- Covers the electronics case on the outside of a knee brace and carries a thumb lever.
- Datum: the knee axis (forward, up); heights from the case's rim.
- Rim: 68 × 56 mm, corner radius 13, centred at (16, -52); the case's wall is 2 mm thick.
- A 1 mm thick circuit board has its outer face at -6.5. Four 2.2 × 9.5 mm screws at (-12, -48), (44, -52), (32, -30) and (12, -74) must clamp lid and board to posts below.
- Thumb lever at (9.2, -52.5): a 10 mm shaft passes inward, and a 14 mm clip on it holds the lever to a floor 2 mm thick, with 0.3 mm of play. Its fan has a 15 mm radius, spans 84° and is 2 mm thick; its grip reaches 21 mm and is 4.5 mm thick. It turns 60°, centred on forward, and needs a stop at each end.
- An M4 × 9 ball plunger must click into the fan 12.5 mm from the shaft.
- Nothing above 24.
- Clothing brushes past; indoor use.
- 20 a year.

Twenty lids with a sunk well and deep bosses suit powder-printed PA12, which needs no mould and no draft.

The lever must not catch clothing, so it lies in a well with its floor at height 3, under a flat top at 8. With 0.3 mm of play under it, the grip ends at 7.8. The well's side walls stop the fan after 60°, so no extra stops are needed, and a wider front part leaves room for the thumb. A 10.3 mm hole passes the shaft.

From the well's floor a 9 mm boss runs 8 mm inward, tapped M4. The plunger can be screwed up to the lever and then backed off.

Four bosses run from the roof down to the board. Each screw head sits 3 mm above the board, so 5.5 mm of a 9.5 mm screw reaches into its post.

The sides slope in to a 54 × 40 mm crown, which sheds cloth. They end on an upright rim 1 mm high and 2.5 mm wide, because a slope running out to nothing would chip. Roof and well walls are 2 mm.

CAD program (CadQuery, mm):

```python
"""Module lid. X points forward and Y up from the knee axis, Z outward; the case's rim lies at z = 106."""

import math
import cadquery as cq

PRINT_GAP = 0.3
PAWL_AT = (16, -37)
LEVER_W = 7
CAM_D = 10
CAM_FLAT = 3
CAM_GAP = 0.3
THUMB_AT = (PAWL_AT[0] - LEVER_W / 2 - CAM_GAP - CAM_FLAT, -52.5)
THUMB_SWING = 60
THUMB_L = 18
THUMB_W = 6
FAN_R = 15
FAN_HALF = 42
THUMB_HUB_R = 7
WELL_X = 109
WELL_HALF = 55
DETENT_R = 12.5
MODULE_AT, MODULE_SIZE, MODULE_R, MODULE_WALL = (16, -52), (68, 56), 13, 2
MODULE_RIM_X = 107
MODULE_TOP_X = 114
MODULE_CROWN = (54, 40)
LID_LAND, LID_RIM_W = 1, 2.5  # the lid's slope ends on an upright rim
MODULE_SEAM_X = MODULE_RIM_X - LID_LAND
MODULE_NUB = (12, 4, 2)
MODULE_NUB_AT = (-2, -41)
MODULE_LID_SCREWS = [(-12, -48), (44, -52), (32, -30), (12, -74)]
KNEE_BOARD_X = 98.5
BOARD_T, BOARD_HOLE = 1, 2.4
TAPPING_BORE = 4.6
TAPPING_BOSS = 6.6
SCREW_SEAT = 3  # of a lid's screw, above the board that it clamps
BALL_PLUNGER_D = 4  # thread, M
BALL_PLUNGER_PITCH = 0.7
BALL_PLUNGER_L = 9  # body length, without the nose
FAR = 150  # reach of a cut that goes through everything


def polar(radius, degrees):
    return radius * math.cos(math.radians(degrees)), radius * math.sin(math.radians(degrees))


def level(z):
    return cq.Workplane("XY", origin=(0, 0, z))


def well_outline(z, grow=0):
    """The thumb lever's recess, with room for a finger; its walls stop the fan."""
    hub, fan, thumb = THUMB_HUB_R + 0.5, FAN_R + 0.5, THUMB_L + THUMB_W / 2 + 1
    half = FAN_HALF + THUMB_SWING / 2
    middle = (half + WELL_HALF) / 2
    outline = (
        cq.Workplane("XY", origin=(*THUMB_AT, z))
        .moveTo(*polar(thumb, -WELL_HALF))
        .threePointArc((thumb, 0), polar(thumb, WELL_HALF))
        .lineTo(*polar(fan, WELL_HALF))
        .threePointArc(polar(fan, middle), polar(fan, half))
        .lineTo(*polar(hub, half))
        .threePointArc((-hub, 0), polar(hub, -half))
        .lineTo(*polar(fan, -half))
        .threePointArc(polar(fan, -middle), polar(fan, -WELL_HALF))
        .close()
    )
    return outline.offset2D(grow) if grow else outline


def module_outline(inset=0):
    return (
        cq.Sketch()
        .rect(MODULE_SIZE[0] - 2 * inset, MODULE_SIZE[1] - 2 * inset)
        .vertices()
        .fillet(MODULE_R - inset)
        .moved(cq.Location(cq.Vector(*MODULE_AT, 0)))
    )


def lid_form(inset, top):
    crown = (
        cq.Sketch()
        .rect(MODULE_CROWN[0] - inset / 2, MODULE_CROWN[1] - inset / 2)
        .vertices()
        .fillet(MODULE_R - 4)
        .moved(cq.Location(cq.Vector(MODULE_AT[0], MODULE_AT[1] + 3, top - MODULE_RIM_X)))
    )
    return level(MODULE_RIM_X).placeSketch(module_outline(inset), crown).loft(ruled=True)


board, under = KNEE_BOARD_X + BOARD_T, WELL_X - MODULE_WALL


def bosses(height):
    inside = level(board).placeSketch(module_outline(MODULE_WALL + 0.2)).extrude(height)
    return (
        level(board)
        .pushPoints(MODULE_LID_SCREWS)
        .circle(TAPPING_BOSS / 2 + 0.4)
        .extrude(height)
        .intersect(inside)
    )


cavity = (
    lid_form(LID_RIM_W, MODULE_TOP_X - MODULE_WALL)
    .cut(well_outline(under, MODULE_WALL).extrude(FAR))
    .cut(bosses(FAR))  # the bosses run up into the roof
)
rim = (
    level(MODULE_SEAM_X)
    .placeSketch(module_outline())
    .extrude(LID_LAND)
    .cut(level(MODULE_SEAM_X).placeSketch(module_outline(LID_RIM_W)).extrude(LID_LAND))
)
nub = (
    cq.Workplane("XY", origin=(*MODULE_NUB_AT, MODULE_TOP_X))
    .slot2D(*MODULE_NUB[:2])
    .extrude(MODULE_NUB[2], taper=20)
)
detent_at = (THUMB_AT[0] + DETENT_R, THUMB_AT[1])
detent_boss = (
    level(WELL_X)
    .pushPoints([detent_at])
    .circle(BALL_PLUNGER_D + 0.5)
    .extrude(-(BALL_PLUNGER_L - 1))
)

lid = (
    lid_form(0, MODULE_TOP_X)
    .cut(cavity)
    .union(rim)
    .union(bosses(MODULE_RIM_X - board))
    .union(nub)
    .cut(well_outline(WELL_X).extrude(FAR))
    .union(detent_boss)
)
lid = (
    lid.copyWorkplane(level(WELL_X))
    .pushPoints([detent_at])
    .hole(BALL_PLUNGER_D - BALL_PLUNGER_PITCH, BALL_PLUNGER_L)  # core hole, tapped M4
    .copyWorkplane(level(WELL_X))
    .pushPoints([THUMB_AT])
    .hole(CAM_D + PRINT_GAP, MODULE_WALL)
    .copyWorkplane(level(MODULE_TOP_X))
    .pushPoints(MODULE_LID_SCREWS)
    .cboreHole(BOARD_HOLE, TAPPING_BORE, MODULE_TOP_X - board - SCREW_SEAT, MODULE_TOP_X - board)
)

result = lid
```
